A round deck hatch, a 3 mm aluminium disc, needs a plug under it that centres it and makes the joint watertight. It is taken off by hand for service, in places without spares.

Depths are from the disc's underside.
- The plug enters an ABS ring with a 222 mm bore, from 2.5 to 14.5 deep, with a 1 mm lead-in at the top.
- The deck above the ring has a 224 mm hole.
- The disc has eight 4.5 mm holes on a radius of 88, for M4 screws with bonded seals under their heads, which reach 8 mm below it.
- A vent with its nut hangs in the middle; keep 30 mm across free. Below, 20 mm is clear.
- Spray, brief flooding, and a deck that may warm from 20 to 50 °C.

We build 120 hatches a year.

A radial O-ring suits a hatch that is closed by hand, since its squeeze doesn't depend on how tight the hatch is pulled down. The ring is 217 x 3. Its groove is 217 across at the bottom, 4 wide and centred 6.5 deep, inside the plain part of the bore. The gap of 2.5 mm squeezes the cord by 17%.

I turn the plug from ABS tube. The ring round it is ABS too, so both grow alike; an aluminium plug would open the gap by about 0.4 mm on the diameter over 30 °C. The outside is 221.6, which leaves 0.2 mm a side. Pushed fully over, the loose side still has 10% squeeze.

The plug is 13 deep with a chamfered lower edge to find the bore. The screws need less, so inside 204 mm it is 9 thick, tapped M4 right through. The middle is open, 158 across, well clear of the vent.

The O-ring seals only the plug to the ring. So that no water creeps in between disc and plug, the plug's top face is bedded on the disc in polyurethane sealant all round as the screws are drawn up. The bonded seals close the screw holes.

CAD program (build123d, mm):

```python
"""Hatch spigot. It hangs under the round hatch and carries the O-ring that seals in the ABS ring. Drawn upside down: Z is the depth below the disc's underside."""

from build123d import *

SPIGOT_SCREW_R = 88
SPIGOT_SCREWS = 8
SPIGOT_D, SPIGOT_H, SPIGOT_BORE, SPIGOT_T, SPIGOT_RECESS = 221.6, 13, 158, 9, 204
GROOVE_D = 217
GROOVE_W = 4
GROOVE_Z = 6.5


def half_section(*points):
    """The half section of a round piece about Z, from diameters and heights."""
    with BuildSketch(Plane.XZ) as half:
        Polygon(*[(d / 2, z) for d, z in points], align=None)
    return half.sketch


near, far = GROOVE_Z - GROOVE_W / 2, GROOVE_Z + GROOVE_W / 2
with BuildPart() as spigot:
    revolve(half_section((SPIGOT_BORE, 0), (SPIGOT_D, 0), (SPIGOT_D, near), (GROOVE_D, near), (GROOVE_D, far), (SPIGOT_D, far), (SPIGOT_D, SPIGOT_H - 0.8),
                         (SPIGOT_D - 1.6, SPIGOT_H), (SPIGOT_RECESS, SPIGOT_H), (SPIGOT_RECESS, SPIGOT_T), (SPIGOT_BORE, SPIGOT_T)), Axis.Z)
    with PolarLocations(SPIGOT_SCREW_R, SPIGOT_SCREWS, 180 / SPIGOT_SCREWS):
        Hole(4 / 2)

result = spigot.part
```
